On a vertical 12 mm rod that rises and falls with a machine's height axis, something must mark the home position for an inductive switch. The switch's face stands 15.5 mm from the rod's axis and senses steel up to 5 mm away. The mark has to be adjustable along the rod, stay put once set, and pass through a 44 mm hole concentric with the rod, fastener included. It moves at 5 mm/s and carries no load, but a crank on the same axis shakes it with up to 150 strokes a minute. One goes into each of 40 machines a year.

An inductive switch sees steel at its full range and aluminium at much less, so this is C45, turned from bar and nickel plated against rust.

The outside diameter follows from the switch: 25 mm leaves a gap of 15.5 - 12.5 = 3 mm, inside the 5 mm range. That range is rated on a flat steel plate, though: only 81% of it, about 4 mm, is assured, and a round collar 12 mm high gets less. So 1 mm at most is left for a bent rod. Try the first collar on its switch before the rest are turned; if the switch misses it, make the outside diameter 27 mm, which leaves a gap of 2 mm. A round target also reads the same however it is turned, as long as its screw points away from the switch. Turned toward it, the screw's head would strike the switch's face, which stands 2.5 mm nearer the axis than the head's end. The 12.1 mm bore slides along the rod by hand.

One M4 thread, square to the axis at half the 12 mm height, takes a screw that bears on the rod. An M4 x 8 cap screw reaches the rod with its head ending 18 mm from the axis, which still clears the 22 mm radius of the hole by almost 4 mm. With no load on the collar, one screw is enough, but it goes in with medium-strength threadlocker, or the shaking could loosen it.

The model, in build123d:

```python
"""Trip collar."""

from build123d import *

TRIP_D = 12
COLLAR_D, COLLAR_H = 25, 12
LEAD_IN = 0.5
RIGHT = (1, 0, 0)
REAR = (0, 1, 0)
UP = (0, 0, 1)
HIGH = (Align.CENTER, Align.CENTER, Align.MAX)


def spot(x, y, z, way=UP, across=None):
    """A place whose z points that way and whose x points across."""
    return Location(Plane((x, y, z), across or (REAR if abs(way[0]) == 1 else RIGHT), way))


def drill(spots, d, depth):
    with Locations(*spots):
        Cylinder(d / 2, depth, align=HIGH, mode=Mode.SUBTRACT)


def outline(points, radius=0, plane=Plane.XY):
    with BuildSketch(plane) as sketch:
        Polygon(*points, align=None)
        if radius:
            fillet(sketch.vertices(), radius)
    return sketch.sketch


def turned(profile):
    """Revolves (diameter, z) corners about z."""
    revolve(outline([(d / 2, z) for d, z in profile], plane=Plane.XZ), Axis.Z)


def sleeve(bore, d, length, edge=LEAD_IN):
    return [(bore, edge), (bore + 2 * edge, 0), (d - 2 * edge, 0), (d, edge), (d, length - edge), (d - 2 * edge, length), (bore + 2 * edge, length), (bore, length - edge)]


COLLAR_PROFILE = sleeve(TRIP_D + 0.1, COLLAR_D, COLLAR_H)

with BuildPart() as collar:
    turned(COLLAR_PROFILE)
    drill([spot(COLLAR_D / 2, 0, COLLAR_H / 2, RIGHT)], 4, COLLAR_D / 2)

result = collar.part
```
